Four legs, splayed outward by 20°, carry a 45.5 kg drone and act as its landing springs. Along the leg from the skid's axis, the foot fitting seats it at 12 mm and has an M3 cross hole at 26 mm, pointing outward; a brace collar at 398 mm has an M3 hole at 417 mm, fore and aft; and a socket with a 20.15 mm bore holds it from 541 to 573 mm, with an M4 hole at 552 mm, also fore and aft. A touchdown at 1 m/s must leave no bend, even if the skids slide freely on wet ground. The yearly need is 600.

The touchdown brings ½ x 45.5 x 1² = 23 J, or 5.7 J for each leg. On sliding skids the leg bends outward over the brace, with about 1 kN upward at the foot. The moment there is 1,000 N x sin 20° x 0.398 m = 136 N m.

A 20 x 1.5 mm tube has a section modulus of 375 mm³, so it sees about 360 MPa. 6061-T6 yields at about 275 MPa and would stay bent; 7075-T6 springs back.

The leg is plain tube, sawn to 561 mm, drilled and anodised, so a damaged one is cheap to replace. The holes for the collar and the socket run fore and aft, through the neutral plane of that bending, where they cost almost no strength. The foot's hole crosses the other way, but the moment so near the skid is small.

The part in build123d (millimetres):

```python
"""Leg."""

import math
from build123d import *

ARM_Z = 590                                    # axes of the drone's arm tubes over the ground
LEG_SPLAY = 20
BRACE_Z = 390
CLEAR = {3: 3.4, 4: 4.5, 5: 5.5, 6: 6.6}
PLATE_T, PLATE_GAP = 3, 50
LOWER_Z = ARM_Z - PLATE_GAP / 2 - PLATE_T
LEG_D = 20
LEG_WALL = 1.5
PAD_D = 32
SKID_Z = PAD_D / 2
LEG_TOP = 8
LEG_FOOT = 12
LEG_BOLT_Z = -29
TEE_BOLT = 26
CORNER_BOLT = 19
X, Y, Z = Vector(1, 0, 0), Vector(0, 1, 0), Vector(0, 0, 1)
LOW = (Align.CENTER, Align.CENTER, Align.MIN)
sin, cos, tan = (lambda a, f=f: f(math.radians(a)) for f in (math.sin, math.cos, math.tan))


def rod(at, along, d, length, mode=Mode.ADD):
    with Locations(Plane(origin=Vector(at), z_dir=Vector(along))):
        Cylinder(d / 2, length, align=LOW, mode=mode)


def hole(at, along, d, depth):
    rod(at, along, d, depth, Mode.SUBTRACT)


LEG_L = (LOWER_Z - SKID_Z) / cos(LEG_SPLAY)
BRACE_AT = (BRACE_Z - SKID_Z) / cos(LEG_SPLAY)


def leg_holes():
    """For the bolts of the socket, the foot fitting and the brace collar."""
    return [((0, -LEG_D / 2, LEG_L + LEG_BOLT_Z), Y, CLEAR[4], LEG_D), ((-LEG_D / 2, 0, TEE_BOLT), X, CLEAR[3], LEG_D), ((0, -LEG_D / 2, BRACE_AT + CORNER_BOLT), Y, CLEAR[3], LEG_D)]


d = LEG_D
wall = LEG_WALL
start = LEG_FOOT
end = LEG_L - LEG_TOP
along = Z
holes = leg_holes()

with BuildPart() as part:
    rod(along * start, along, d, end - start)
    hole(along * start, along, d - 2 * wall, end - start)
    for cross in holes:
        hole(*cross)

result = part.part
```
